- Lid over the air parts and plugs at the back of a moving machine head, and anchor for the cable chain that follows it.
- Datum: X0 mid-head, Y0 at the rear of the head's front cover, Y backward, Z0 under the head's top plate.
- Top plate: Z0 to Z10, X±59, M3 threads in both edges at Y10 and Y54, Z5.
- Leads under the lid loop up to Z68. The front cover's top is at Z70 and should line up.
- Chain bracket on top: M3 at X-6, Y81 and Y95. Three leads and an air tube, up to 6 mm thick and 28 mm across the row, drop in beside it at X-34, Y85.
- Near the right end of travel the chain's bend rolls in behind Y65. At the lid's height it needs the space beyond X12; lower down it passes round the air valve, which stands out to X45, and the ejector, out to X39.
- Another cover closes the rear from Y109.
- Chain pull about 10 N. 200 a year.

The chain's bend decides the outline. The lid is full width only as far as Y63; behind that it narrows to X10 on the right, so the bend can roll into the corner. The left side wall is 108 mm long and the right one only 62.5 mm.

The load is about 10 N, so 1 mm DC01 is enough, laser-cut, bent and powder-coated. Two bends make the sides, and the front and rear stay open because neighbouring covers close them. The cut-out corner has no walls, since the valve and the ejector stand out through it. At 70 mm high the hood's sheet clears the leads by 1 mm and lines up with the front cover. The chain's two nuts hang 1.5 mm under the sheet and their M3 x 6 screws 2.5 mm, down to Z66.5, so leads that pass there must be tied down to Z65.

The chain's bracket screws into two clinch nuts, set in 4.2 mm holes, since 1 mm of sheet is too thin for an M3 thread. Beside it a 40 x 26 mm oval hole, long side along the row of leads, takes a rubber grommet and lets all four through together. Two M3 screws a side hold the hood to the top plate's edges.

The model, in OpenSCAD:

```openscad
// Head hood.

$fn = 96;
eps = 0.01;

COVER_HOLE = 3.8;  // M3, coarse clearance, for holes across a bend
CLINCH_HOLE = 4.2;  // M3
COVER_T = 1;
EDGE_BREAK = 0.25;  // on the cut edges of the outer panels, brushed in the flat
HEAD_X = -185;
HEAD_HALF = 60;
HEAD_BACK = 486;
HOOD_BACK = 595;
HEAD_Z = [403, 682];
TOP_PLATE_Z = 612;
TOP_PLATE_T = 10;
HOOD_SCREW_Y = [496, 540];
CHAIN_Y = 571;
CHAIN_END_X = -198;
CHAIN_SCREWS = [[7, -4], [7, 10]];
BAY_Y = 549;
HOOD_BAY_X = 10;
BAY_R = 2;
OVAL_HOLE = [40, 26];
HOOD_OVAL_X = -32;

BEND = 2 * COVER_T;

t = COVER_T;
height = HEAD_Z[1] - TOP_PLATE_Z;
x = HEAD_HALF - BEND;
near = 0.5;
bay = BAY_Y - HEAD_BACK;
far = HOOD_BACK - HEAD_BACK - 0.5;

function arc(cx, cy, r, start, turn) =
    let (n = $fn / 4)
    [for (i = [0:n]) [cx + r * cos(start + turn * i / n), cy + r * sin(start + turn * i / n)]];

module top_plate() {
    translate([0, 0, height - t])
        linear_extrude(t)
            polygon(concat(
                [[-x, near], [x, near], [x, bay]],
                arc(HOOD_BAY_X + BAY_R, bay + BAY_R, BAY_R, 270, -90),
                arc(HOOD_BAY_X - BAY_R, far - BAY_R, BAY_R, 0, 90),
                [[-x, far]]
            ));
}

// A square bend and its leg, on the left side, from near to end.
module flange(end) {
    translate([0, end, 0])
        rotate([90, 0, 0])
            linear_extrude(end - near) {
                translate([-HEAD_HALF, 0]) square([t, height - BEND]);
                intersection() {
                    translate([-x, height - BEND])
                        difference() {
                            circle(BEND);
                            circle(t);
                        }
                    translate([-HEAD_HALF, height - BEND]) square(BEND);
                }
            }
}

// Diamond bars centred on an edge chamfer it: straight along z, or a quarter turn about z.
module edge_bar(length) {
    cylinder(r = EDGE_BREAK, h = length, $fn = 4);
}

module edge_arc(r, start) {
    rotate([0, 0, start])
        rotate_extrude(angle = 90)
            translate([r, 0]) circle(EDGE_BREAK, $fn = 4);
}

module flange_edges(end) {
    for (y = [near, end]) {
        for (face = [-HEAD_HALF, -HEAD_HALF + t])
            translate([face, y, -eps]) edge_bar(height - BEND + eps);
        // only the outside of the bend; its inside edge is up to 3 t long
        translate([-x, y, height - BEND]) rotate([90, 0, 0]) edge_arc(BEND, 90);
    }
    for (face = [-HEAD_HALF, -HEAD_HALF + t])
        translate([face, near - eps, 0])
            rotate([-90, 0, 0]) edge_bar(end - near + 2 * eps);
}

module top_plate_edges() {
    for (z = [height - t, height]) {
        translate([-x, near, z]) rotate([0, 90, 0]) edge_bar(2 * x);
        translate([HOOD_BAY_X + BAY_R, bay, z])
            rotate([0, 90, 0]) edge_bar(x - HOOD_BAY_X - BAY_R);
        translate([HOOD_BAY_X + BAY_R, bay + BAY_R, z]) edge_arc(BAY_R, 180);
        translate([HOOD_BAY_X, bay + BAY_R, z])
            rotate([-90, 0, 0]) edge_bar(far - bay - 2 * BAY_R);
        translate([HOOD_BAY_X - BAY_R, far - BAY_R, z]) edge_arc(BAY_R, 0);
        translate([-x, far, z])
            rotate([0, 90, 0]) edge_bar(x + HOOD_BAY_X - BAY_R);
    }
}

module hood() {
    difference() {
        union() {
            top_plate();
            flange(far);
            mirror([1, 0, 0]) flange(bay);
        }

        top_plate_edges();
        flange_edges(far);
        mirror([1, 0, 0]) flange_edges(bay);

        // screws through both sides
        for (y = HOOD_SCREW_Y)
            translate([0, y - HEAD_BACK, TOP_PLATE_T / 2])
                rotate([0, 90, 0])
                    cylinder(d = COVER_HOLE, h = 2 * HEAD_HALF + 2 * eps, center = true);

        // chain end screws
        for (p = CHAIN_SCREWS)
            translate([p[0] + CHAIN_END_X - HEAD_X, p[1] + CHAIN_Y - HEAD_BACK, height - t - eps])
                cylinder(d = CLINCH_HOLE, h = t + 2 * eps);

        // oval hole
        translate([HOOD_OVAL_X, CHAIN_Y - HEAD_BACK, height - t - eps])
            linear_extrude(t + 2 * eps)
                hull()
                    for (side = [-1, 1])
                        translate([0, side * (OVAL_HOLE[0] - OVAL_HOLE[1]) / 2])
                            circle(d = OVAL_HOLE[1]);
    }
}

hood();
```
